- Job: right-hand arm of a fold-flat carrying handle on an equipment case; two handles a case, 100 arms a year.
- Datum: the pivot axis, a 4 mm steel pin 9 mm above the floor of a recess.
- The arm swings between two upright faces at least 13.2 mm apart.
- Folded, it has 76 mm of room ahead of the pivot and 16 mm behind. It may rise up to 15 mm above the pivot.
- The hand grip is a tube, 22 mm outside and 14 mm inside. Its axis lies 62 mm ahead of the pivot and 2 mm above it. Its end is 14 mm to the left of the arm's middle.
- Raised 90°, the handle must stop upright by itself.
- Load: 230 N on the grip, shared by two arms. Outdoors, wet.
- One handle lies in the lid and is lifted along its raised arms. The other hangs on an end wall: its raised arms stand out level, and the lift acts across them.

The arm needs a side spigot, a heel and a rounded lever in one piece. At 100 a year, sintered PA12 gives that without a mould, and it does not rust.

- It is 12 mm thick, which leaves at least 0.6 mm a side.
- The pivot hole is 4.3 mm, free on the 4 mm pin. In the lid, half the load gives 115 / (4 × 12) = 2.4 MPa there.
- On the end wall the same load acts 62 mm out, and the heel bears on the floor up to 12.5 mm from the pivot: 115 × 62 / 12.5 = 570 N. With the 115 N across it, the pin then takes 582 N, which is 12 MPa in the hole. The arm is weakest 50 mm from the grip's axis, where it is 12 × 14 mm: 115 × 50 / (12 × 14² / 6) = 14.7 MPa. Sintered PA12 breaks at about 45 MPa, so the arm holds.
- A flat heel lies 9 mm behind the pivot. When the arm is raised it comes down on the recess floor, also 9 mm away, and holds the handle upright.
- A 19 mm boss reaches to the grip's end and takes its face. From there a 13.8 mm spigot runs 18 mm into the 14 mm bore, with room for glue.
- The outer end is rounded at 9 mm and stays 1.4 mm clear of the floor when folded.

The part in build123d (millimetres):

```python
"""Right handle arm."""

import math
from build123d import *

CUT = Mode.SUBTRACT
PIN_D = 4
HANDLE_X = 62
HANDLE_T = 12
HANDLE_REACH = 62
HANDLE_RISE = 9
HANDLE_HEEL = 13
GRIP_D, GRIP_L = 22, 96


def tan(angle):
    return math.tan(math.radians(angle))


def rod(d, start, end, mode=Mode.ADD):
    way = Vector(end) - Vector(start)
    with Locations(Plane((Vector(start) + Vector(end)) / 2, z_dir=way)):
        Cylinder(d / 2, way.length, mode=mode)


def outline(points, plane=Plane.XY):
    """A sketch through points; a third number rounds that corner, as far as its two sides have room."""
    corners = [Vector(p[:2]) for p in points]
    ways = [(b - a).normalized() for a, b in zip(corners, corners[1:] + corners[:1])]
    turns = [ways[k - 1].get_angle(way) for k, way in enumerate(ways)]
    wanted = [p[2] * tan(turn / 2) if len(p) == 3 else 0 for p, turn in zip(points, turns)]
    room = [min(1, ((corners[k] - corners[k - 1]).length - 0.02) / max(wanted[k] + wanted[k - 1], 1e-6)) for k in range(len(points))]
    edges, ends = [], []
    for k, corner in enumerate(corners):
        cut = wanted[k] * min(room[k], room[(k + 1) % len(points)])
        ends.append((corner - ways[k - 1] * cut, corner + ways[k] * cut))
        if cut > 1e-3:
            edges.append(Edge.make_tangent_arc(ends[k][0], ways[k - 1], ends[k][1]))
    edges += [Edge.make_line(ends[k - 1][1], ends[k][0]) for k in range(len(points))]
    return plane * Face(Wire(edges))


def prism(points, plane, start, end, mode=Mode.ADD):
    extrude(outline(points, plane.offset(start)), amount=end - start, dir=plane.z_dir, mode=mode)


GRIP_UP = GRIP_D / 2 - HANDLE_RISE
hand = 1

half = HANDLE_T / 2
with BuildPart() as arm:
    prism([(-HANDLE_RISE, HANDLE_HEEL, 0.5), (-HANDLE_RISE, 0), (-7, -7, 6), (HANDLE_REACH - 12, -7), (HANDLE_REACH + 10, GRIP_UP - 10, 9), (HANDLE_REACH + 10, GRIP_UP + 10, 9), (HANDLE_REACH - 12, 10), (12, 7), (-2, HANDLE_HEEL, 3)], Plane.YZ, -half, half)
    rod(19, (0, HANDLE_REACH, GRIP_UP), (hand * (GRIP_L / 2 - HANDLE_X), HANDLE_REACH, GRIP_UP))
    rod(13.8, (0, HANDLE_REACH, GRIP_UP), (hand * (GRIP_L / 2 - HANDLE_X - 18), HANDLE_REACH, GRIP_UP))
    rod(PIN_D + 0.3, (-half, 0, 0), (half, 0, 0), CUT)

result = arm.part
```
